A servo motor's stator is a ring of twelve separate teeth, each wound before the ring is closed. Design the sheet from which every tooth is stacked. Radii count from the shaft axis.

- The rotor has eight poles, is 30.1 mm across and needs a 0.45 mm gap.
- The housing bore is 55 mm and is shrunk on with 0.08 mm interference.
- Each tooth is 21 mm long and carries 92 turns of wire, 0.46 mm over the enamel, on 0.2 mm slot paper.
- The mean field at the bore is about 0.8 T, alternating at 200 Hz in rated running.
- The ring must hold together while the housing goes on.
- The sheets of one tooth must stay stacked during winding.
- 1,200,000 teeth a year.

With over a million teeth a year, the sheet is stamped and the die does the stacking. Two half-sheared pegs, 1.2 mm wide and 0.25 high, lock each sheet to the next. M400-50A at 0.5 mm gives 42 sheets a tooth; 0.35 mm sheet would lose less but need 60.

The sheet covers 30° between a 31 mm bore and a 55.08 mm outside. The tooth is 4.4 mm wide. It gathers the field of an 8.1 mm pitch, so it carries about 0.8 x 8.1/4.4 = 1.5 T. The yoke is 3.1 mm deep behind the tooth and 2.3 at the joints. With eight poles, neighbouring teeth peak a third of a cycle apart, so a joint carries up to 1/√3, or 0.577, of a tooth's flux: 1.5 x 4.4 x 0.577/2.3 = about 1.65 T. That is close to saturation, but only over a few millimetres at each joint.

Between shoe and yoke 8.2 mm remain, or 7.8 inside the papers, for up to sixteen wires side by side. The shoe is 7 mm wide and leaves an opening of about 1.05 mm to the next.

A round tongue of 0.6 mm radius hooks into the neighbour's groove with 0.01 play, so the closed ring holds itself.

The part in build123d (millimetres):

```python
"""Stator lamination. The tongue on one side hooks into the next segment's groove, so that the ring holds together"""

from math import cos, radians, sin
from build123d import *

FRAME = 60
BORE_D = 55
SLOTS = 12
SHEET_T = 0.5
INTERLOCK_D, INTERLOCK_H, TOOTH_INTERLOCK_X = 1.2, 0.25, (19, 25.2)  # half-sheared pegs, by which the die stacks the sheets
STATOR_BORE, SHRINK_FIT = 31, 0.08
TOOTH_W, SHOE_W, SHOE_X, YOKE_X = 4.4, 7, 16.2, 24.4
TONGUE_R, TONGUE_AT, TONGUE_OUT, TONGUE_PLAY = 0.6, 26.4, 0.3, 0.01  # a round dovetail
HALF = FRAME / 2
SLOT_ANGLE = 360 / SLOTS


def polar(radius, angle):
    return radius * cos(radians(angle)), radius * sin(radians(angle))


def turned(point, angle):
    c, s = polar(1, angle)
    return point[0] * c - point[1] * s, point[0] * s + point[1] * c


TOOTH_INTERLOCKS = [(x, 0) for x in TOOTH_INTERLOCK_X]


def outline(corners, plane=Plane.XY):
    """A face through corners (u, v), or (u, v, radius) where one is rounded."""
    with BuildSketch(plane) as sketch:
        with BuildLine():
            Polyline(*[c[:2] for c in corners], close=True)
        make_face()
        for u, v, radius in (c for c in corners if len(c) == 3):
            fillet(sketch.vertices().sort_by_distance((u, v, 0))[0], radius)
    return sketch.sketch


def ring(outside, bore, z=0):
    with BuildSketch(Plane.XY.offset(z)) as sketch:
        Circle(outside / 2)
        Circle(bore / 2, mode=Mode.SUBTRACT)
    return sketch.sketch


def discs(places, d, z=0):
    with BuildSketch(Plane.XY.offset(z)) as sketch:
        with Locations(*places):
            Circle(d / 2)
    return sketch.sketch


def interlocked(section, places):
    """A sheet with pegs above and pits below."""
    with BuildPart() as sheet:
        extrude(section, SHEET_T)
        extrude(discs(places, INTERLOCK_D, SHEET_T), INTERLOCK_H)
        extrude(discs(places, INTERLOCK_D), INTERLOCK_H, mode=Mode.SUBTRACT)
    return sheet.part


def tooth_section():
    """One tooth along x with its share of the yoke, without the dovetail."""
    edge = SLOT_ANGLE / 2
    side = [(0, SHOE_W / 2), (SHOE_X, SHOE_W / 2, 0.3), (SHOE_X, TOOTH_W / 2, 0.3), (YOKE_X, TOOTH_W / 2, 0.3), (YOKE_X, HALF), (HALF, HALF)]
    with BuildSketch() as section:
        add(ring(BORE_D + SHRINK_FIT, STATOR_BORE), rotation=180)
        add(outline([(x, -y, *r) for x, y, *r in side] + side[::-1]), mode=Mode.INTERSECT)
        Polygon((0, 0), polar(FRAME, -edge), polar(FRAME, edge), align=None, mode=Mode.INTERSECT)
    return section.sketch


with BuildSketch() as section:
    add(tooth_section())
    with Locations(turned((TONGUE_AT, TONGUE_OUT), SLOT_ANGLE / 2)):
        Circle(TONGUE_R)
    with Locations(turned((TONGUE_AT, TONGUE_OUT), -SLOT_ANGLE / 2)):
        Circle(TONGUE_R + TONGUE_PLAY, mode=Mode.SUBTRACT)

result = interlocked(section.sketch, TOOTH_INTERLOCKS)
```
